On each side of a racing quadcopter, front and rear arm need a tie between their motor ends. The same piece is the skid on which the craft stands when no battery is fitted. That makes 600 a year.

Work from the middle of its length, at ground level. The arms are 5 mm thick and lie 8 to 13 mm above ground. The motors' axes are at ±77 mm. Each arm offers a vertical slot 1.7 mm wide, open toward the middle, whose round end reaches 60.35 mm from the middle. A 2 mm spring pin crosses each slot at ±56 mm, 10.5 mm up.

Spinning motor bells start 18.5 mm above ground and 63.5 mm out. One end may be lifted with 20 N more than the other. The joints must not rattle, and mass matters.

Standing on edge, a thin strip does both jobs: it reaches the ground, and it is deep in the direction of the load. At 1.5 x 16 mm its second moment is 1.5 x 16³/12 = 512 mm⁴. Laid flat it would be 4.5. Even 20 N at mid-span gives only 20 x 112/4 / 64 = 9 MPa.

It is laser-cut from aluminium 7075-T6, and both pin holes are drilled in one jig so that their spacing is right.

Each end has a notch 5.4 high and 1.8 deep that straddles the arm, with 0.2 mm of play above and below for the tolerance of both sheets. The spring pins take up that play and carry push and pull.

The ends stop at 61.5 mm and the top edge at 16 mm, clear of the motor bells. A 6 mm radius at each lower corner lets the skid slide over grass.

CAD program (CadQuery, mm):

```python
"""Side brace."""

import cadquery as cq

MOTOR_XY = 77  # true X, 218 across the diagonal
ARM_T = 5
PLATE_T = 2
Z_BOTTOM = 6
Z_ARM = Z_BOTTOM + PLATE_T
Z_MIDDLE = Z_ARM + ARM_T
BRACE_T, BRACE_H = 1.5, 16
BRACE_TIP = 15.5  # from the motor's axis
BRACE_LAP = 17.5
BRACE_PLAY = 0.2
NOTCH_R = 0.4
NOTCH_X, NOTCH_EDGES = MOTOR_XY - BRACE_LAP + BRACE_PLAY, (Z_ARM - BRACE_PLAY, Z_MIDDLE + BRACE_PLAY)
PIN_R = 21
PIN_D = 2
BRACE_HOLES = [(sx * (MOTOR_XY - PIN_R), Z_ARM + ARM_T / 2) for sx in (-1, 1)]


def brace_half():
    """Lies flat as it is cut: x along the craft, y up."""
    tip, (low, high) = MOTOR_XY - BRACE_TIP, NOTCH_EDGES
    return (
        cq.Workplane("XY")
        .polyline([(0, 0), (tip, 0), (tip, low), (NOTCH_X, low), (NOTCH_X, high), (tip, high), (tip, BRACE_H), (0, BRACE_H)])
        .close()
        .extrude(BRACE_T)
        .edges("|Z")
        .filter(lambda e: abs(e.Center().x - NOTCH_X) < 0.01)
        .fillet(NOTCH_R)
        .edges("|Z and >X")
        .filter(lambda e: 1 < e.Center().y < BRACE_H - 1)
        .fillet(1)
        .edges("|Z and >X and <Y")
        .fillet(6)
        .edges("|Z and >X and >Y")
        .fillet(1.5)
    )


brace = (
    brace_half()
    .mirror("YZ", union=True)
    .faces(">Z")
    .workplane(origin=(0, 0, 0))
    .pushPoints(BRACE_HOLES)
    .hole(PIN_D)
)

result = brace
```
